- The contact face of a pneumatic clamp arm, which holds a painted plastic housing while screws are driven into it. It must leave no mark.
- It sits under the free end of an aluminium arm. The arm is 14 mm wide with end corners of 1.5 mm radius, and its flat underside is free for 35 mm from the tip. Behind that, two M4 × 16 cap screws hold the 8 mm thick arm from below, and their heads stand 4 mm down from its underside. The housing's cradle reaches up to 41 mm in from the tip, so the housing can lie under the nearer head.
- Force: 82 N, centred 12 mm from the arm's tip, with the arm level.
- On a lower part the arm dips up to 7° past level and must still press.
- Indoor use, with a clamping stroke for every part.
- Four in each machine, 800 a year.

No marks on paint means a soft face and a low pressure. I choose rubber, glued to the arm, so that the pad has no screw heads of its own over the paint. The sheet is light-coloured polyurethane of 60 Shore A, in a non-marking grade: common black rubber can stain paint however lightly it presses.

The force is centred 12 mm from the tip, so a pad 24 mm long, starting at the tip, is loaded evenly. With the arm's full width of 14 mm the pressure is 82/(24 × 14) = 0.24 MPa.

The thickness is 3 mm. When the arm dips 7°, the two ends of the pad differ in height by 24 × tan 7° = 2.9 mm. The pad then bears mainly on one end, but there is still rubber between arm and paint.

The arm's own screws are not covered by this thickness. With the arm level their heads stand 4 − 3 = 1 mm below the pad's face, and the nearer one can mark the housing. I therefore ask the arm's designer to counterbore its two holes from below, 8 mm wide and 4.4 mm deep, and to fit M4 × 12 screws, which still reach 12 − (8 − 4.4) = 8.4 mm into the lever. The heads then lie 4.4 − 4 = 0.4 mm inside the arm, which is 3 + 0.4 = 3.4 mm above the pad's face, and the pad can stay 3 mm thick. The pads must not be used on an arm without these counterbores.

A flat shape with 1.5 mm corners, matching the arm, can be punched from sheet with a simple steel-rule die. That suits 800 a year better than a mould, and a worn pad can be peeled off and replaced.

The model, in CadQuery:

```python
"""Clamp pad."""

import cadquery as cq

ARM_W = 14
PAD_L = 24
PAD_T = 3  # sheet of light-coloured, non-marking polyurethane, 60 Shore A

result = (
    cq.Workplane("XY")
    .center(-PAD_L / 2, 0)
    .rect(PAD_L, ARM_W)
    .extrude(PAD_T)
    .edges("|Z")
    .fillet(1.5)
)
```
